- Ties one holding magnet to the foot of a portable welding robot. Each foot needs a left and a right one; 400 a year.
- Datum: the screw axis on the front face of a lug under the foot plate. One M5 screw comes forward through the lug.
- The foot plate's ledge lies 19 mm above the datum and rests on this part. The work surface is 20 mm below and must not be touched.
- The magnet's flat side is centred 141.2 mm along and 16.7 mm forward, turned 30° forward.
- On that side, at datum height, are two M6 threads at ±21 mm. Two 4 mm dowels lie 18 mm inward, 11 down, and 18 outward, 11 up; the opposite one swaps up and down. Their places scatter by ±0.08 mm.
- Up to 2 kN acts upright between magnet and part; the dowels take it.
- Spatter and grinding dust.

The part is a flat bar with one angle in it, so I laser it from 5 mm stainless 304 and bend it once by 30°. Stainless needs no coating to be chipped near the arc. The screw holes are drilled after bending, so the bend's scatter doesn't move them.

It is 38 mm high: it meets the ledge and clears the work by 1 mm. The 5 mm wall gives the lug's M5 screw six turns of thread.

Two round holes would not go over dowels that scatter by 0.08 mm. The inner hole is 4.02 mm; the outer is a slot 4.04 mm wide with 1 mm of straight, pointing at the inner one. Both are cut in one set-up. The inner dowel then carries most, 1.35 kN: 1,350 / (4 × 4.6) = 73 MPa on the hole's wall, over the length that bears inside the dowel's chamfer.

The outline is symmetrical about mid-height, so the same piece turned over serves the other side. A long slot and a window complete it.

CAD program (CadQuery, mm):

```python
"""Side rail. The brief's datum lies at (0, -96, 28). Along is +x, forward is -y and up is +z."""

import math
import cadquery as cq

PLAY = 0.04  # the dowel's slot is so much wider than the dowel
DOWEL = (4, 10)
DOWEL_SLIP = 0.02
CLEARANCE = {2: 2.4, 2.5: 2.9, 3: 3.4, 4: 4.5, 5: 5.5, 6: 6.6, 8: 9}
PLATE_T = 8
RAIL_FACE, RAIL_T, RAIL_Z, RAIL_HALF, RAIL_END = 101, 5, (PLATE_T + 1, PLATE_T + 39), 111, 64
RAIL_BEND, RAIL_BEND_R, RAIL_CORNER = 30, 8, 5
RAIL_SLOT, RAIL_WINDOW, RAIL_SCREW_Z = (9, 92, 5), (22, 12, 2), PLATE_T + 20  # slot from, to, width; window length, height, radius
SIDE_RAIL_TAIL = 48
MAGNET_ALONG = 32  # from a rail's bend to the middle of a magnet
SIDE_PITCH = 42
RAIL_DOWELS = (18, 11)  # two dowels, on a diagonal, take the shear between a side rail and its magnet
DOWEL_SLOT_W, DOWEL_SLOT_STRAIGHT = DOWEL[0] + PLAY, 1  # the outer one lies in a slot of the rail, which points at the inner one

bend = math.radians(RAIL_BEND)
c, s = math.cos(bend), math.sin(bend)

# On the outer face of the rail; x runs along it and y up
front = cq.Workplane("XZ", origin=(0, -RAIL_FACE, 0))

# On the outer face of the rail's end, at the bend; x runs along that end, toward +x, and y up
rail_end = cq.Workplane(cq.Plane(origin=(RAIL_HALF, -RAIL_FACE, 0), xDir=(c, -s, 0), normal=(-s, -c, 0)))

# The rail from above
outer_bend = (RAIL_HALF, -RAIL_FACE)
inner_bend = (RAIL_HALF + RAIL_T * math.tan(bend / 2), RAIL_T - RAIL_FACE)
outer_end = (RAIL_HALF + RAIL_END * c, -RAIL_FACE - RAIL_END * s)
inner_end = (outer_end[0] + RAIL_T * s, outer_end[1] + RAIL_T * c)

rail = (
    cq.Workplane("XY", origin=(0, 0, RAIL_Z[0]))
    .polyline([
        (-SIDE_RAIL_TAIL, -RAIL_FACE), outer_bend, outer_end,
        inner_end, inner_bend, (-SIDE_RAIL_TAIL, RAIL_T - RAIL_FACE),
    ])
    .close()
    .extrude(RAIL_Z[1] - RAIL_Z[0])
)
middle = sum(RAIL_Z) / 2
rail = rail.edges(cq.selectors.NearestToPointSelector((*outer_bend, middle))).fillet(RAIL_BEND_R)
rail = rail.edges(cq.selectors.NearestToPointSelector((*inner_bend, middle))).fillet(RAIL_BEND_R + RAIL_T)
rail = (
    rail.edges()
    .filter(lambda e: e.geomType() == "LINE" and abs(e.Length() - RAIL_T) < 0.01)
    .fillet(RAIL_CORNER)
)

# Slot and tapped M5 hole, which is drawn at the major diameter
rail = (
    rail.copyWorkplane(front)
    .pushPoints([((RAIL_SLOT[0] + RAIL_SLOT[1]) / 2, RAIL_SCREW_Z)])
    .slot2D(RAIL_SLOT[1] - RAIL_SLOT[0], RAIL_SLOT[2])
    .cutBlind(-(RAIL_T + 1))
    .pushPoints([(0, RAIL_SCREW_Z)])
    .hole(5, RAIL_T + 1)
)

# Window and M6 clearance holes for the magnet
window = (
    cq.Sketch()
    .rect(RAIL_WINDOW[0], RAIL_WINDOW[1])
    .vertices()
    .fillet(RAIL_WINDOW[2])
    .moved(cq.Location((MAGNET_ALONG, RAIL_SCREW_Z, 0)))
)
rail = (
    rail.copyWorkplane(rail_end)
    .placeSketch(window)
    .cutBlind(-(RAIL_T + 1))
    .pushPoints([(MAGNET_ALONG + way * SIDE_PITCH / 2, RAIL_SCREW_Z) for way in (-1, 1)])
    .hole(CLEARANCE[6], RAIL_T + 1)
)

# Dowel hole and slot
along, up = RAIL_DOWELS
inner, outer = [(MAGNET_ALONG + way * along, RAIL_SCREW_Z + way * up) for way in (-1, 1)]
result = (
    rail.copyWorkplane(rail_end)
    .pushPoints([inner])
    .hole(DOWEL[0] + DOWEL_SLIP, RAIL_T + 1)
    .pushPoints([outer])
    .slot2D(DOWEL_SLOT_STRAIGHT + DOWEL_SLOT_W, DOWEL_SLOT_W, math.degrees(math.atan2(up, along)))
    .cutBlind(-(RAIL_T + 1))
)
```
